The controller board of our small robot stands upright in the base, and a pair of posts has to carry it from the bottom plate. Design the post; both are the same, so we need 600 a year.

Take the plate's top face as zero and the plate's screw hole as the post's axis. The plate is 2.5 mm thick and countersunk from below for one M2.5 screw per post. The board is 1.6 mm thick. Its near face stands 3 mm from that axis, and it has 2.7 mm holes for M2.5 at heights of 14.5 and 38.5 mm. The base's ceiling is 44 mm up.

The board weighs little, but someone will pull plugs off it with up to 20 N, shared by both posts. It's dry and warm in there.

The post has to hold two board screws 24 mm apart and stand on a single floor screw. Square bar suits that: the board gets a flat face, and 6 mm bar puts this face 3 mm from the axis without any milling. I saw it from 6061-T6 to 42 mm, which leaves 3.5 mm above the upper hole's centre and 2 mm under the ceiling.

The foot has an M2.5 thread 6.5 mm deep. An M2.5 × 8 screw reaches 5.5 mm into it through the plate. Its drill stops 7.85 mm up, well short of the lower cross hole. The two cross holes are tapped right through, so the post can be turned either way round and chips fall out.

If the whole pull acts at the upper hole, each post sees 10 N × 38.5 mm = 0.39 N m at its foot. On a 6 mm square that is 0.39 N m / 36 mm³ = 11 MPa, so the bar's size comes from the threads and not from strength.

The model, in CadQuery:

```python
"""Board post."""

import cadquery as cq

PITCH = {2: 0.4, 2.5: 0.45, 3: 0.5, 4: 0.7, 5: 0.8, 12: 1}


def both_sides(*spots):
    return [(x, side * y) for x, y in spots for side in (1, -1)]


PLATE_TOP = 3
CONTROL_SCREWS = both_sides((26, 12), (-26, 12))
CONTROL_Z = 29.5
BOARD_POST_W = 6
BOARD_POST_H = 42
BOARD_POST_THREAD = 6.5


def tapped(body, plane, spots, m, depth, through=False):
    """A thread at its major diameter; a blind one is drilled three pitches further."""
    body = body.copyWorkplane(cq.Workplane(plane)).pushPoints(spots).hole(m, depth)
    if not through:
        body = (
            body.copyWorkplane(cq.Workplane(plane))
            .pushPoints(spots)
            .hole(m - PITCH[m], depth + 3 * PITCH[m])
        )
    return body


BOARD_POST_HOLES = sorted({CONTROL_Z - PLATE_TOP + y for _, y in CONTROL_SCREWS})


def make_board_post():
    underside = cq.Plane(origin=(0, 0, 0), xDir=(1, 0, 0), normal=(0, 0, -1))
    side = cq.Plane(origin=(BOARD_POST_W / 2, 0, 0), xDir=(0, 1, 0), normal=(1, 0, 0))

    post = cq.Workplane("XY").box(
        BOARD_POST_W, BOARD_POST_W, BOARD_POST_H, centered=(True, True, False)
    )
    post = tapped(post, underside, [(0, 0)], 2.5, BOARD_POST_THREAD)
    return tapped(post, side, [(0, z) for z in BOARD_POST_HOLES], 2.5, BOARD_POST_W, through=True)


result = make_board_post()
```
